- Carries a pipe groover's outer roll and presses it down with 40 kN.
- Datum: the body's upright guide face (x forward) and the roll's axis (z up).
- Roll: 61 mm over its rib, 22.8 mm long, centred at x = 20, with a 1.2 mm washer at each end. Each washer has a flat 23 mm above the axis and mustn't turn. The roll's shaft is 25.37 mm.
- Feed screw, also at x = 20: a foot 19 mm across and 3 mm thick under a 14 mm neck, underside at z = 49. It presses on a 15.7 × 3 mm washer and must also lift the block.
- Body: a 38 mm wide window behind the face, through a web 17.8 mm thick; 60 mm of width in front.
- Two retainers behind the web keep the block on its face.
- Depth-stop screw: ⅜ in by 24, at x = −8.8.
- Both bearing points need grease from the front.
- 1,000 a year; wet sites.

Everything here is flat faces, slots and bores, so I mill the block from C45 bar and zinc it.

Roll and feed screw share the line x = 20, so the force runs straight down. The fork is 25.4 mm wide, which leaves the roll and its washers 0.2 mm of float. Above the washers it narrows to 23.4 mm, and that step meets their flats and stops them turning. Both cheeks are bored together for the roll's shaft, and an M5 set screw in the front cheek locks it.

At the top a T-slot, open to the rear, slides over the screw's foot; its 3 mm lips lift the block. The thrust washer lies in a round seat in the slot's floor and spreads the load to 40,000 / 187 mm² = 214 MPa, which C45 bears.

A 37.9 mm tongue runs in the window with 0.1 mm play. It takes the retainers' four M6 screws at its back and the stop screw's thread. A drilled passage from the front brings grease up under the thrust washer.

The part in CadQuery (millimetres):

```python
"""Slide block. Here the body's guide face is at x = 34.8 and the roll's axis at z = 58."""

import cadquery as cq

FACE_X = 34.8
SEAT_X = 31.5
WINDOW_W = 38
WEB_X = 17
FITTING_D = 6.35
FITTING_PITCH = 25.4 / 28
GREASE_D = 3
FITTING_TAP = 6.5
COVER_T = 3.04
GASKET_SEAT, GROOVE_W = 15.9, 8.7
GROOVE_X = SEAT_X + COVER_T + GASKET_SEAT + GROOVE_W / 2
ROLL_Z = 58
AXLE_D = 25.4
BLOCK_W, BLOCK_FRONT, BLOCK_Z0, BLOCK_Z1 = 50.8, 79, 38, 113
FORK_W, FORK_TOP, CHEEK_GAP, CHEEK_TOP = 23.4, 89, 25.4, 81.3
LOCK_X = 73
LOCK_D = 5
WELL_Y, WELL_Z, WELL_D, WELL_DEPTH = 3, 97, 20, 3.5
TONGUE_X, TONGUE_W, TONGUE_Z0, TONGUE_Z1 = WEB_X - 0.1, WINDOW_W - 0.1, 72, 106
NOTCH_Z = 84  # top of the slot under the stop screw's thread, where an E-ring goes on the screw from behind
SLOT_W, LIP_Z, FOOT_SLOT_W, FOOT_SLOT_Z = 15.875, 110, 20, 106.4
THRUST_Z = 103.8
THRUST_SEAT_D = 15.875
RETAINER_Z = 95.5
RETAINER_SCREW_Y = 12.5
RETAINER_SCREW_PITCH = 11
RETAINER_TAP = 12.2
RETAINER_DRILL = 14.5
STOP_X = 26
STEM_D = 9.525
RETAINER_SCREWS = [(y * RETAINER_SCREW_Y, RETAINER_Z + z * RETAINER_SCREW_PITCH / 2) for y in (-1, 1) for z in (-1, 1)]


def holes(body, plane, spots, d, depth, point=False):
    """Cuts holes along the plane's normal in the body, flat or with a drill's point."""
    tool = (
        cq.Workplane("XZ")
        .polyline([(0, 0), (d / 2, 0), (d / 2, depth), (0, depth + 0.3 * d * point)])
        .close()
        .revolve(360, (0, 0), (0, 1))
        .val()
    )
    return body.cut(
        cq.Workplane(plane).pushPoints(spots).eachpoint(lambda loc: tool.moved(loc), useLocalCoordinates=True)
    )


def tapped(body, plane, spots, d, pitch, thread, depth):
    body = holes(body, plane, spots, d, thread)
    return holes(body, plane, spots, round(d - pitch, 1), depth, point=True)


def front(x):
    return cq.Plane((x, 0, 0), (0, 1, 0), (1, 0, 0))


def back(x):
    """Looks to the rear; its spots are those of front(), flipped."""
    return cq.Plane((x, 0, 0), (0, 1, 0), (-1, 0, 0))


def way(origin, direction):
    return cq.Plane(origin, normal=direction)


block = cq.Workplane("XY", origin=(FACE_X, 0, BLOCK_Z0)).box(
    BLOCK_FRONT - FACE_X, BLOCK_W, BLOCK_Z1 - BLOCK_Z0, centered=(False, True, False)
)
block = block.union(
    cq.Workplane("XY", origin=(TONGUE_X, 0, TONGUE_Z0)).box(
        FACE_X - TONGUE_X, TONGUE_W, TONGUE_Z1 - TONGUE_Z0, centered=(False, True, False)
    )
)
for gap, top in ((FORK_W, FORK_TOP), (CHEEK_GAP, CHEEK_TOP)):
    block = block.cut(cq.Workplane("XY", origin=(GROOVE_X, 0, 0)).rect(gap, BLOCK_W).extrude(top))
for width, height in ((SLOT_W, BLOCK_Z1 - FOOT_SLOT_Z), (FOOT_SLOT_W, LIP_Z - FOOT_SLOT_Z)):
    block = block.cut(
        cq.Workplane("XY", origin=(0, 0, FOOT_SLOT_Z)).slot2D(2 * GROOVE_X + width, width).extrude(height)
    )
block = block.cut(
    cq.Workplane("XY", origin=(0, 0, TONGUE_Z0)).slot2D(2 * STOP_X + SLOT_W, SLOT_W).extrude(NOTCH_Z - TONGUE_Z0)
)
block = holes(block, way((GROOVE_X, 0, THRUST_Z), (0, 0, 1)), [(0, 0)], THRUST_SEAT_D, BLOCK_Z1)
block = holes(
    block, way((GROOVE_X, 0, BLOCK_Z1), (0, 0, -1)), [(0, 0)], GREASE_D, BLOCK_Z1 - WELL_Z + GREASE_D / 2, point=True
)
block = holes(block, way((STOP_X, 0, 0), (0, 0, 1)), [(0, 0)], STEM_D, BLOCK_Z1)
block = holes(block, front(FACE_X), [(0, ROLL_Z)], AXLE_D, BLOCK_FRONT)
block = holes(block, front(BLOCK_FRONT - WELL_DEPTH), [(WELL_Y, WELL_Z)], WELL_D, WELL_DEPTH)
block = tapped(
    block,
    back(BLOCK_FRONT),
    [(WELL_Y, -WELL_Z)],
    FITTING_D,
    FITTING_PITCH,
    WELL_DEPTH + FITTING_TAP,
    BLOCK_FRONT - GROOVE_X + GREASE_D / 2,
)
block = holes(block, way((LOCK_X, 0, ROLL_Z), (0, -1, 0)), [(0, 0)], LOCK_D, BLOCK_W)
block = tapped(block, front(TONGUE_X), RETAINER_SCREWS, 6, 1, RETAINER_TAP, RETAINER_DRILL)

result = block
```
